- Turns the camera turret of an inspection crawler, at 120 degrees/s and up to 1.3 N m, in both directions without end.
- Driven at 3:1 by a brass pinion: 18 teeth, module 1, 20 degrees, 6 mm wide, centres 36.15 mm apart.
- Sits on a steel spindle of 16.96 mm with two flats 14.94 mm across.
- Above it is a bearing's inner ring, 19.9 mm outside; the outer ring must not be rubbed. The teeth start 2 mm below that ring. A circlip holds the gear from beneath, 15 mm below the ring.
- It carries a magnet of 4 x 6 mm, 21 mm from the axis on the line square to the flats, for a sensor 2 mm under the teeth.
- Dry, inside a hull, with no regular greasing.
- Must slide on by hand.
- 150 a year.

A 3:1 ratio on 18 teeth makes 54 teeth of module 1. Their nominal centre distance is 36.0 mm, so the given 36.15 leaves the mesh slightly open, and the teeth are also thinned by 0.1 mm.

Acetal runs on brass without regular grease. At 1.3 N m the tooth force is 1.3 / 0.027 = 48 N, which bends a 6 mm wide tooth to about 48 / (6 × 0.41) = 20 MPa.

The blank is turned from rod, then hobbed on its own bore so that teeth and bore agree. The bore is 17 mm with flats 15 mm across, broached. A hub of 26 x 7 mm below the teeth lengthens those flats to 15 mm in all, where the peak torque presses with only about 4 MPa on average.

A 2 mm nose of 20 mm diameter touches the bearing's inner ring and keeps the toothed disc off the outer one. The magnet is pressed into a 3.9 mm hole, clear of hub and tooth roots.

CAD program (build123d, mm):

```python
"""Pan gear."""

import math
from functools import cache
from build123d import *

LEAD = 0.4  # chamfer of the bore's upper mouth and of the hub's lower edge
PAN_BEARING = (17, 26, 5)
SPINDLE_LAND = 20
MODULE = 1
GEAR_TEETH = 54
GEAR_FACE = 6
BACKLASH = 0.1
GEAR_HUB_D = 26
GEAR_HUB_L = 7
GEAR_NOSE = 2
GEAR_AF = 15
HOME_AT = (-21, 0)
HOME_MAGNET = (4, 6)
CUT = Mode.SUBTRACT
ON = (Align.CENTER, Align.CENTER, Align.MIN)
UP = (0, 0, 1)


def outline(corners):
    """A face through corners (x, y) or (x, y, radius)."""
    points, runs = [Vector(*c[:2]) for c in corners], []
    for k, (corner, here) in enumerate(zip(corners, points)):
        back, on = (points[k - 1] - here).normalized(), (points[(k + 1) % len(points)] - here).normalized()
        if len(corner) > 2:
            half = math.radians(back.get_angle(on)) / 2
            reach, crown = corner[2] / math.tan(half), corner[2] / math.sin(half) - corner[2]
            runs.append([here + back * reach, here + (back + on).normalized() * crown, here + on * reach])
        else:
            runs.append([here])
    edges = []
    for run, following in zip(runs, runs[1:] + runs[:1]):
        edges += [Edge.make_three_point_arc(*run)] if len(run) > 1 else []
        edges += [Edge.make_line(run[-1], following[0])] if (run[-1] - following[0]).length > 1e-6 else []
    face = Face(Wire(edges))
    return face if face.normal_at().Z > 0 else -face


def posts(places, d, z0, z1, mode=Mode.ADD):
    with Locations([(x, y, z0) for x, y in places]):
        Cylinder(d / 2, z1 - z0, align=ON, mode=mode)


def turned(profile, mode=Mode.ADD):
    """Revolves corners (radius, z) about z."""
    revolve(Plane.XZ * outline(profile), Axis.Z, mode=mode)


def teeth(count):
    """The face of an involute spur gear, 20 degrees, with a tooth on +x."""
    pitch = MODULE * count / 2
    base, tip, root = pitch * math.cos(math.radians(20)), pitch + MODULE, pitch - 1.25 * MODULE
    roll = lambda r: math.sqrt((r / base) ** 2 - 1) - math.acos(base / r) if r > base else 0
    half = lambda r: (math.pi * MODULE / 2 - BACKLASH) / (2 * pitch) + roll(pitch) - roll(r)
    polar = lambda r, a: Vector(r * math.cos(a), r * math.sin(a))
    low, step, edges = max(base, root), 2 * math.pi / count, []
    for a in (k * step for k in range(count)):
        for side in (-1, 1):
            edges.append(Edge.make_three_point_arc(*(polar(r, a + side * half(r)) for r in (low, (low + tip) / 2, tip))))
            edges += [Edge.make_line(polar(root, a + side * half(low)), polar(low, a + side * half(low)))] if low > root else []
        edges.append(Edge.make_three_point_arc(polar(tip, a - half(tip)), polar(tip, a), polar(tip, a + half(tip))))
        edges.append(Edge.make_three_point_arc(polar(root, a + half(low)), polar(root, a + step / 2), polar(root, a + step - half(low))))
    return Face(Wire.combine(edges)[0])


def flatted(d, *flats):
    """The face of a round hole with a flat at each x."""
    with BuildSketch(mode=Mode.PRIVATE) as section:
        Circle(d / 2)
        with Locations([(x + math.copysign(d / 2, x), 0) for x in flats]):
            Rectangle(d, d, mode=CUT)
    return section.face()


def gear_bore():
    return flatted(PAN_BEARING[0], GEAR_AF / 2, -GEAR_AF / 2)


MAGNET_SEAT = HOME_MAGNET[0] - 0.1


@cache
def make_pan_gear():
    """z = 0 is the underside of the teeth."""
    with BuildPart() as gear:
        extrude(teeth(GEAR_TEETH), GEAR_FACE, dir=UP)
        turned([(0, -GEAR_HUB_L), (GEAR_HUB_D / 2 - LEAD, -GEAR_HUB_L), (GEAR_HUB_D / 2, LEAD - GEAR_HUB_L), (GEAR_HUB_D / 2, 0), (0, 0)])
        posts([(0, 0)], SPINDLE_LAND, GEAR_FACE, GEAR_FACE + GEAR_NOSE)
        with Locations((0, 0, GEAR_FACE + GEAR_NOSE)):
            CounterSinkHole(GEAR_AF / 2 - 0.25, PAN_BEARING[0] / 2 + LEAD, GEAR_FACE + GEAR_NOSE + GEAR_HUB_L, 90)
        extrude(gear_bore(), GEAR_FACE + GEAR_NOSE + GEAR_HUB_L, both=True, mode=CUT)
        posts([HOME_AT], MAGNET_SEAT, 0, GEAR_FACE, CUT)
    return gear.part


result = make_pan_gear()
```
